This part joins a boring bar to a spindle nose. Zero is the nose face, forward positive.

- Nose: 267 mm flange, 140 mm pilot bore 14 mm deep, six M16 threads on a 235 mm circle, first at 30 degrees.
- Bar: seats at 90 mm on a 136 mm collar, with a 60 mm shank reaching back 50 mm. Three M12 threads in the collar, on a 94 mm circle, first at 20 degrees. The collar's front is taken up by a cutter.
- Drive key: 24 x 20 mm, at x -12, y 50, let in 8 mm, one M12 screw.
- Control rod: 24.9 mm, sliding. Its 29 mm collar, 6 mm thick, moves 12 mm forward from a stop at 22 mm.

At the bar's end, 260 mm beyond the seat, 3,000 N acts sideways; torque 400 N m. The tool, about 40 kg, hangs from a hoist. Coolant. 60 a year.

Both joints must locate closely, so this is a turned 42CrMo4 part, hardened and ground on its pilot, faces and socket. The pilot is 139.99 mm and 12 mm long, short of the nose's floor.

A 37 mm flange takes the M16 screws, with their heads sunk. From it a 136 mm boss runs out to the bar's seat, with a 15 mm fillet at its root. Bending there is 3,000 x 313 = 939 N m, about 4 N/mm² on the plain boss, so stiffness governs.

The bar's screws enter from behind, through counterbores that leave 62 mm under their heads. That keeps the collar's front free, but the adapter must come off the nose to change a bar.

The 60 mm socket is 68 mm deep. The shank fills 50 mm; the other 18 mm hold the rod's collar and its 12 mm stroke. A 25 mm bore guides the rod. An M8 thread in the rim takes a lifting eye.

CAD program (CadQuery, mm):

```python
"""Adapter."""

import math

import cadquery as cq

CORE = {3: 2.5, 4: 3.3, 6: 5, 8: 6.8, 10: 8.5, 12: 10.2, 16: 14}
KEY_TAP = (12, 21, 27)
EYE_TAP = (8, 14, 18)  # for a lifting eye
PILOT_PLAY = 0.01
NOSE_D = 267
NOSE_CIRCLE = 235
PILOT_D = 140
PILOT_L = 12
ADAPTER_T, ADAPTER_L, BOSS_D, BOSS_FILLET = 37, 90, 136, 15
ADAPTER_HOLE, ADAPTER_CBORE, ADAPTER_GRIP = 17.5, 25, 20.5
EYE_Z, EYE_ANGLE = 25, 104  # tapped hole in the rim
SHANK_D, SHANK_L = 60, 50
COLLAR_CIRCLE, COLLAR_HOLE, COLLAR_CBORE, COLLAR_GRIP = 94, 13.5, 20, 62  # three screws hold the bar from behind
DOG_W = 24
DOG_H = 20
DOG_R = 4
DOG_AT = (-12, 50)
DOG_IN = 8
DOG_PLAY = 0.1
STROKE = 12
STOP_L = 6
GUIDE_D = 25
SOCKET_FLOOR = ADAPTER_L - SHANK_L - STROKE - STOP_L


def outline(*corners):
    """(radius, z) points from (diameter, z) corners; a third number chamfers that corner."""
    spots, points = [cq.Vector(c[0] / 2, c[1]) for c in corners], []
    for k, (corner, spot) in enumerate(zip(corners, spots)):
        if len(corner) == 2:
            points.append(spot)
        else:
            points += [spot + (spots[j % len(spots)] - spot).normalized() * corner[2] for j in (k - 1, k + 1)]
    return [(round(p.x, 4), round(p.y, 4)) for p in points]


def tap(body, plane, thread, depth, drilled):
    """A blind tapped hole at the plane's origin: the thread, and the core drill below it."""
    return (
        body.copyWorkplane(cq.Workplane(plane))
        .pushPoints([(0, 0)])
        .cboreHole(CORE[thread], thread, depth, drilled)
    )


SOCKET_RELIEF_D, SOCKET_RELIEF_W = SHANK_D + 1, 4

pilot = PILOT_D - PILOT_PLAY
adapter = (
    cq.Workplane("XZ")
    .polyline(outline(
        (GUIDE_D, -PILOT_L), (pilot, -PILOT_L, 1), (pilot, 0), (NOSE_D, 0, 0.5), (NOSE_D, ADAPTER_T, 1), (BOSS_D, ADAPTER_T),
        (BOSS_D, ADAPTER_L, 0.5), (SHANK_D, ADAPTER_L, 1), (SHANK_D, SOCKET_FLOOR + SOCKET_RELIEF_W),
        (SOCKET_RELIEF_D, SOCKET_FLOOR + SOCKET_RELIEF_W), (SOCKET_RELIEF_D, SOCKET_FLOOR), (GUIDE_D, SOCKET_FLOOR)))
    .close()
    .revolve(360, (0, 0), (0, 1))
    .edges(cq.selectors.BoxSelector(
        (-BOSS_D / 2 - 1, -BOSS_D / 2 - 1, ADAPTER_T - 1),
        (BOSS_D / 2 + 1, BOSS_D / 2 + 1, ADAPTER_T + 1),
        boundingbox=True))
    .fillet(BOSS_FILLET)
)

adapter = (
    adapter.copyWorkplane(cq.Workplane("XY", origin=(0, 0, ADAPTER_T)))
    .polarArray(NOSE_CIRCLE / 2, 30, 360, 6)
    .cboreHole(ADAPTER_HOLE, ADAPTER_CBORE, ADAPTER_T - ADAPTER_GRIP, ADAPTER_T)
)

dog_seat = (*DOG_AT, ADAPTER_L - DOG_IN)
dog_slot = (
    cq.Workplane("XY", origin=dog_seat)
    .rect(DOG_W + DOG_PLAY, DOG_H + DOG_PLAY)
    .extrude(DOG_IN)
    .edges("|Z")
    .fillet(DOG_R - 0.5)
)
adapter = tap(adapter.cut(dog_slot), cq.Plane(origin=dog_seat), *KEY_TAP)

# the plane looks down, so its angles run the other way
adapter = (
    adapter.copyWorkplane(cq.Workplane(cq.Plane(origin=(0, 0, -PILOT_L), xDir=(1, 0, 0), normal=(0, 0, -1))))
    .polarArray(COLLAR_CIRCLE / 2, -20, 360, 3)
    .cboreHole(COLLAR_HOLE, COLLAR_CBORE, PILOT_L + ADAPTER_L - COLLAR_GRIP, PILOT_L + ADAPTER_L)
)

eye_x, eye_y = math.cos(math.radians(EYE_ANGLE)), math.sin(math.radians(EYE_ANGLE))
eye = cq.Plane(
    origin=(NOSE_D / 2 * eye_x, NOSE_D / 2 * eye_y, EYE_Z),
    xDir=(0, 0, -1),
    normal=(eye_x, eye_y, 0),
)
adapter = tap(adapter, eye, *EYE_TAP)

result = adapter
```
